The last piece of a 3 kg robot arm: it joins the final reducer to whatever tool the customer bolts on. Datum: the reducer's output face, with + toward the tool.

The output has an 11 mm centre hole, six M4 threads on a 23 circle with the first at 30°, and a 4 mm locating pin 15 out at 0° that stands in the link. Behind it, the reducer's fixed housing is 56 across, back to its 73 mm flange at −27. Six M4 heads stand on that flange, on a 65 circle, and reach −23. The wrist's fixed end, 78 across with a 74 bore round the flange, begins at −23. Dust should not settle in between.

The tool side must be ISO 9409-1-40-4-M6: 50 h8 outside, 25 H7 recess, four M6 on a 40 circle, one 6 H7 pin hole on that circle. Worst loads are 17 N m round the axis and 23 N m across it. Tools are changed often. One per arm, 100 a year.

The two bolt patterns overlap: the M4 screws sit on 23 mm, almost under the edge of the 25 mm recess. I let them in from the tool side, in 7.5 mm wells that cut through the recess wall. Six lands about 5.5 mm long remain, and they still centre a tool. The alternative, an intermediate plate, would lengthen the wrist.

The face lies 13 mm ahead of the output. That gives the M6 threads 9 mm of length, 1.5 times their diameter, and leaves 5 mm under the M4 heads. The threads end blind, with 1 mm of metal behind them: if they ran through, a tool's screw that enters more than 13 mm would press on the rim of the reducer's output and push the piece off its seat. A screw that is too long now stops at the end of its thread and leaves the tool loose, which shows as it is fitted. The tool's pin hole and the reducer's lie at the same angle, so the tool's is reamed only 6 and drilled 7 deep, which leaves 1 mm between their drilled ends. If it were 1 mm deeper, only 0.2 mm would be left, and a drill could break through. Six M4 at 4 kN and a friction of 0.15 hold 41 N m, against 17.

A skirt reaches back 22 mm over the housing, 1.5 clear of it all round, and stops 1 mm short of the M4 heads and of the level of the wrist's end. Its last 2 mm are a rim 74 across, as wide as the wrist's bore, and the gap to the wrist is 1.1 mm. A plain skirt, 67 across, would leave a ring 3.5 mm wide open to that bore, where dust can settle. The rim can't be as wide as the wrist: 78 across and 6 mm thick, it would strike the forearm about 1° after the wrist meets its soft stop, before that is squeezed flat. A notch in its rim marks the zero.

7075-T6 suits threads that are used often. The piece is turned from bar, the small spigot in the cup and the holes are milled, and it is anodised.

The part in OpenSCAD (millimetres):

```openscad
// Tool flange. The origin is the wrist centre, and +z points away from the tool: the reducer's output face lies at z = -80, and the tool's face at z = -93.

$fn = 96;
eps = 0.01;

FIT = 0.04;  // play of a pilot, off the shaft
PIN_PRESS = 0.02;  // off the hole of a dowel
LEAD_IN = 0.5;
PITCH_M6 = 1;
TAP_DRILL_M6 = 5;
CLEAR_M4 = 4.5;
DRILL_POINT = 140;

// The reducer's output
CENTRE_D = 11;
OUTPUT_SCREWS = [23, 6, 30];  // circle, count, first angle
OUTPUT_SEAT_D = 7.5;
OUTPUT_PIN_R = 15;

SPIGOT_H = 3;
DOWEL = [4, 8];
ZERO_MARK = [3, 5, 1];  // width, length, depth of the notches that line up across each joint at its zero
WRIST_WEB_T = 5;
J6_FACE = -80;
FLANGE_R = 33.5;
FLANGE_TAPER_R = 32;
FLANGE_SKIRT_Z = -58;
FLANGE_SHOULDER = -86;
FLANGE_FACE = -93;
FLANGE_ROOM_R = 29.5;
FLANGE_RIM_R = 37;  // the skirt's rim is as wide as the wrist's bore, and keeps dust out of it
FLANGE_RIM_T = 2;

// ISO 9409-1-40-4-M6; the J6 screws' wells leave six lands of the recess
ISO_D = 50;
ISO_CIRCLE = 40;
ISO_RECESS = 25;
ISO_RECESS_DEPTH = 4;
ISO_PIN = 6;
ISO_SCREWS = [ISO_CIRCLE, 4, 45];  // circle, count, first angle
ISO_THREAD = 6;

FLANGE_SECTION = [
    [0, FLANGE_SKIRT_Z],
    [FLANGE_RIM_R, FLANGE_SKIRT_Z, -LEAD_IN],
    [FLANGE_RIM_R, FLANGE_SKIRT_Z - FLANGE_RIM_T, -LEAD_IN],
    [FLANGE_R, FLANGE_SKIRT_Z - FLANGE_RIM_T, 1],
    [FLANGE_TAPER_R, FLANGE_SHOULDER, 2],
    [ISO_D / 2, FLANGE_SHOULDER, 1],
    [ISO_D / 2, FLANGE_FACE, -LEAD_IN],
    [ISO_RECESS / 2, FLANGE_FACE, -LEAD_IN],
    [ISO_RECESS / 2, FLANGE_FACE + ISO_RECESS_DEPTH],
    [0, FLANGE_FACE + ISO_RECESS_DEPTH]
];

function xy(p) = [p[0], p[1]];
function unit(v) = v / norm(v);

// The arc of radius r in the corner p, whose sides run along u and v
function arc(p, u, v, r) =
    let (half = acos(u * v) / 2,
         centre = p + unit(u + v) * r / sin(half),
         start = p + u * r / tan(half) - centre,
         first = atan2(start[1], start[0]),
         sweep = sign(cross(v, u)) * (180 - 2 * half),
         steps = ceil($fn * abs(sweep) / 360))
    [for (i = [0 : steps]) centre + r * [cos(first + sweep * i / steps), sin(first + sweep * i / steps)]];

function corner(a, p, b, edge) =
    let (u = unit(a - p), v = unit(b - p))
    edge > 0 ? arc(p, u, v, edge) : [p - edge * u, p - edge * v];

// A closed outline. A third number rounds that corner, or chamfers it if it is negative.
function outline(points) =
    let (n = len(points))
    [for (i = [0 : n - 1])
        each len(points[i]) < 3
            ? [points[i]]
            : corner(xy(points[(i + n - 1) % n]), xy(points[i]), xy(points[(i + 1) % n]), points[i][2])];

// Revolves an outline of (radius, height) about z.
module turn(points) {
    rotate_extrude() polygon(outline(points));
}

module bolt_circle(screws) {
    for (k = [0 : screws[1] - 1])
        rotate([0, 0, screws[2] + 360 * k / screws[1]])
            translate([screws[0] / 2, 0, 0])
                children();
}

module spigot(d) {
    r = (d - FIT) / 2;
    turn([[0, -eps], [r, -eps], [r, SPIGOT_H, -LEAD_IN], [0, SPIGOT_H]]);
}

// Holes start at z = 0 and go down.
module seat(d, depth) {
    translate([0, 0, -depth]) cylinder(d = d, h = depth + eps);
}

// deep: to the end of the drill's full diameter
module blind(d, depth, core_d, deep) {
    r = d / 2;
    core = core_d / 2;
    turn([[0, eps], [r, eps], [r, -depth], [core, -depth], [core, -deep],
          [0, -deep - core / tan(DRILL_POINT / 2)]]);
}

module tap_m6(depth) {
    blind(ISO_THREAD, depth, TAP_DRILL_M6, depth + 2 * PITCH_M6);
}

module ream(d, depth) {
    blind(d, depth, d - 0.2, depth + 1);
}

module tool_face_holes() {
    bolt_circle(OUTPUT_SCREWS) {
        seat(CLEAR_M4, J6_FACE - FLANGE_FACE + eps);
        seat(OUTPUT_SEAT_D, J6_FACE - FLANGE_FACE - WRIST_WEB_T);
    }
    bolt_circle(ISO_SCREWS) tap_m6(9);  // blind, so that no screw reaches the reducer
    translate([ISO_CIRCLE / 2, 0, 0]) ream(ISO_PIN, 6);  // its drilled end stays 1 mm from that of the output pin's hole
}

// A half-round notch in the rim of a round face
module zero_mark(r) {
    translate([0, r + ZERO_MARK[0] / 2 - ZERO_MARK[2], 0])
        seat(ZERO_MARK[0], ZERO_MARK[1]);
}

difference() {
    union() {
        difference() {
            turn(FLANGE_SECTION);
            translate([0, 0, J6_FACE])
                cylinder(r = FLANGE_ROOM_R, h = FLANGE_SKIRT_Z - J6_FACE + eps);
        }
        translate([0, 0, J6_FACE]) spigot(CENTRE_D);
    }
    translate([0, 0, FLANGE_FACE]) rotate([180, 0, 0]) tool_face_holes();
    // The tight hole for the dowel of the reducer's output
    translate([OUTPUT_PIN_R, 0, J6_FACE]) ream(DOWEL[0] - PIN_PRESS, DOWEL[1] / 2);
    translate([0, 0, FLANGE_SKIRT_Z]) zero_mark(FLANGE_RIM_R);
}
```
